Job: hold the two bearings of a robot's turning neck upright on its top plate, and stop the neck before its cables twist too far.

Heights are from the plate.
- Bearings: 25 × 37 × 7, with a 14 mm spacer between; the lower one rests on the plate.
- The shaft is 28.5 across above the upper bearing, and its flange runs at 37.
- A 4 mm pin hangs from that flange, 22 from the axis, down to 32. It points forward at rest and must stop 95 degrees to each side.
- Plate threads: four M4, 34 from the axis, at 45 degrees to the front.
- Load: 60 N sideways at 152; stop torque 1 N m.
- Indoors, 200 a year.

The push is levered up by the short bearing span: 60 × (152 - 3.5) / 21 = 424 N on the upper bearing, which bearings of this size stand easily. What matters is that both seats are in line, so I turn the housing from 6061 and bore them as one 37 mm bore from below, 28.1 deep. A lip with a 33 mm opening closes it above and clears the shaft.

The body is 56 across and 36 high, 1 mm under the shaft's flange. The mill then cuts an arc groove in the top, 5 wide and 4.5 deep, so the pin clears its floor by 0.5. Its ends are set so that the pin touches at 95 degrees, with about 45 N at full torque.

A 78 mm flange, 6 thick, takes the four M4 screws.

The model, in OpenSCAD:

```openscad
// Pan housing.

$fn = 180;
eps = 0.01;

PAN_STOP = 95;
PAN_BEARING = [25, 37, 7, 28.8];  // 6805: bore, outside, width, inner ring
PAN_SPACER = 14;
HOUSING_D = 56;
HOUSING_H = 36;
HOUSING_FLANGE = [78, 6];
HOUSING_LIP = 33;
HOUSING_SCREW_R = 34;
SEAT_H = 2 * PAN_BEARING[2] + PAN_SPACER;
PIN_R = 22;
PIN_D = 4;
PIN_GROOVE = [5, 4.5];
CLEAR_4 = 4.5;
LEAD_IN = 0.5;

PIN_SWEEP = PAN_STOP - (PIN_GROOVE[0] - PIN_D) / 2 / PIN_R * 180 / PI;

function polar(r, a) = [r * cos(a), r * sin(a)];

module arc_slot(radius, start, sweep, width) {
    end = start + sweep;
    n = ceil($fn * sweep / 360);
    cap = ceil($fn / 4);
    polygon(concat(
        [for (k = [0 : n]) polar(radius + width / 2, start + sweep * k / n)],
        [for (k = [1 : cap - 1]) polar(radius, end) + polar(width / 2, end + 180 * k / cap)],
        [for (k = [0 : n]) polar(radius - width / 2, end - sweep * k / n)],
        [for (k = [1 : cap - 1]) polar(radius, start) + polar(width / 2, start + 180 + 180 * k / cap)]
    ));
}

// A half section from [diameter, z], revolved.
module turned(profile) {
    rotate_extrude()
        polygon([for (p = profile) [p[0] / 2, p[1]]]);
}

// Outside from the foot up, inside back down to it.
module housing_body() {
    flange = HOUSING_FLANGE[0];
    thick = HOUSING_FLANGE[1];
    bore = PAN_BEARING[1];
    outside = [
        [flange, 0],
        [flange, thick],
        [HOUSING_D, thick],
        [HOUSING_D, HOUSING_H - 0.5],
        [HOUSING_D - 1, HOUSING_H]
    ];
    inside = [
        [HOUSING_LIP, HOUSING_H],
        [HOUSING_LIP, SEAT_H + 0.1],
        [bore, SEAT_H + 0.1],
        [bore, LEAD_IN],
        [bore + 2 * LEAD_IN, 0]
    ];
    turned(concat(outside, inside));
}

module stop_groove() {
    arc_slot(PIN_R, 270 - PIN_SWEEP, 2 * PIN_SWEEP, PIN_GROOVE[0]);
}

difference() {
    housing_body();

    for (a = [45 : 90 : 315])
        rotate([0, 0, a])
            translate([HOUSING_SCREW_R, 0, -1])
                cylinder(d = CLEAR_4, h = HOUSING_FLANGE[1] + 2);

    // the stop pin runs here
    translate([0, 0, HOUSING_H - PIN_GROOVE[1]])
        linear_extrude(height = PIN_GROOVE[1] + eps)
            stop_groove();
}
```
